A small servo closes a robot's eyelid through a push rod, and this arm joins the servo to the rod. The datum is the servo's axis at its horn's outer face, with x pointing away from the servo, y to the rear and z up. The horn is 20 by 6 mm, lies along y and has M2 threads at y = ±7. With the lid at rest the rod's pivot is at y = 22.75, z = 25.3. From there the rod runs level to the front, to a pin on the lid that moves in parallel, so it stays level. The rod is 2 mm thick with a 4.7 mm hole, runs just beyond x = 3, and is kept on by a 0.5 mm washer under a 2.2 × 6.5 mm tapping screw. The arm swings from −10° to 55°. The servo stalls at 0.18 N m. Five a year.

The rod is level, so its lever is the pivot's height above the servo's axis. That is least at −10°, 34 × sin 38° = 20.9 mm, where the stalled servo pushes the rod with 0.18 / 0.0209 = 8.6 N. The arm's 7 by 3 mm section bends under at most 180 N mm, which is 180 / (3 × 7² / 6) = 7 MPa, so printed resin is strong enough and needs no tool.

The arm is a 3 mm plate in two bars, each 7 mm wide. One lies along the horn and takes two M2 screws in 2.4 mm holes; the other runs out to the pivot. Two screws 14 mm apart carry the torque, so the arm can't slip on the horn.

The pivot is a stub in one piece with the arm, 4.4 mm across and 2.4 mm high. The rod turns on it with 0.4 mm of end play under the washer. Stub and plate together are only 5.4 mm deep, too little for the screw, so a 7 mm boss runs 3 mm further toward the servo. The pilot hole is 1.7 mm across and 7 mm deep.

CAD program (build123d, mm):

```python
"""Right lid crank: the left one, mirrored. It is drawn about the middle of the eye; the brief's datum lies at x = 40.5, y = 73, z = 0."""

import functools
import math
from build123d import *

X = Vector(1, 0, 0)
Y = Vector(0, 1, 0)
CLEAR = {2: 2.4, 2.2: 2.6, 2.5: 2.9, 2.9: 3.3, 3: 3.4, 3.5: 4, 4: 4.5, 5: 5.5, 6: 6.6, 8: 9, 10: 11}  # clearance holes
PILOT = {1.7: 1.3, 2.2: 1.7, 2.9: 2.2, 3.5: 2.7}  # for tapping screws in plastic
STALK_Y = 73
HORN_HOLES = 7
HORN = (20, 6)
LEVER_R = 34
LEVER_ANGLE = 132
LEVER_X = 43.5
ROD_T = 2
STUB = 4.4


def sin(angle):
    return math.sin(math.radians(angle))


def cos(angle):
    return math.cos(math.radians(angle))


def facing(point, way, across=None):
    """A place whose z runs along way."""
    way = Vector(way)
    return Plane(point, x_dir=across or (Y if abs(way.X) > 0.99 else X - way * way.X), z_dir=way).location


def side(x):
    """A sketch plane along the robot at x, with y and z."""
    return Plane.YZ.offset(x)


def rod(d, start, way, length):
    return Solid.make_cylinder(d / 2, length, Plane(facing(start, way)))


def drill(points, way, d, depth):
    add([rod(d, p, way, depth) for p in points], mode=Mode.SUBTRACT)


def boss(points, way, d, high):
    add([rod(d, p, way, high) for p in points])


def bar(a, b, wide):
    """A round-ended bar from a to b, in the sketch that is open."""
    with Locations(((a[0] + b[0]) / 2, (a[1] + b[1]) / 2)):
        SlotCenterToCenter(math.dist(a, b), wide, rotation=math.degrees(math.atan2(b[1] - a[1], b[0] - a[0])))


HORN_PLATE = 3
LEVER = (-LEVER_R * cos(LEVER_ANGLE), LEVER_R * sin(LEVER_ANGLE))  # y and z of the lid's pin; the crank's lies parallel
STUB_H = ROD_T + 0.4


def rod_stub(y):
    """The stub that an end of the lid's rod turns on, on the side of -x."""
    boss([(-LEVER_X, y + LEVER[0], LEVER[1])], -X, STUB, STUB_H)
    drill([(-LEVER_X - STUB_H, y + LEVER[0], LEVER[1])], X, PILOT[2.2], 7)


@functools.cache
def make_left_lid_crank():
    with BuildPart() as crank:
        with BuildSketch(side(-LEVER_X)):
            bar((STALK_Y - HORN_HOLES, 0), (STALK_Y + HORN_HOLES, 0), HORN[1] + 1)
            bar((STALK_Y, 0), (STALK_Y + LEVER[0], LEVER[1]), 7)
        extrude(amount=HORN_PLATE)
        boss([(-LEVER_X, STALK_Y + LEVER[0], LEVER[1])], X, 7, 6)
        drill([(-LEVER_X, STALK_Y + s * HORN_HOLES, 0) for s in (-1, 1)], X, CLEAR[2], HORN_PLATE)
        rod_stub(STALK_Y)
    return crank.part


with BuildPart() as crank:
    add(mirror(make_left_lid_crank(), Plane.YZ, mode=Mode.PRIVATE))

result = crank.part
```
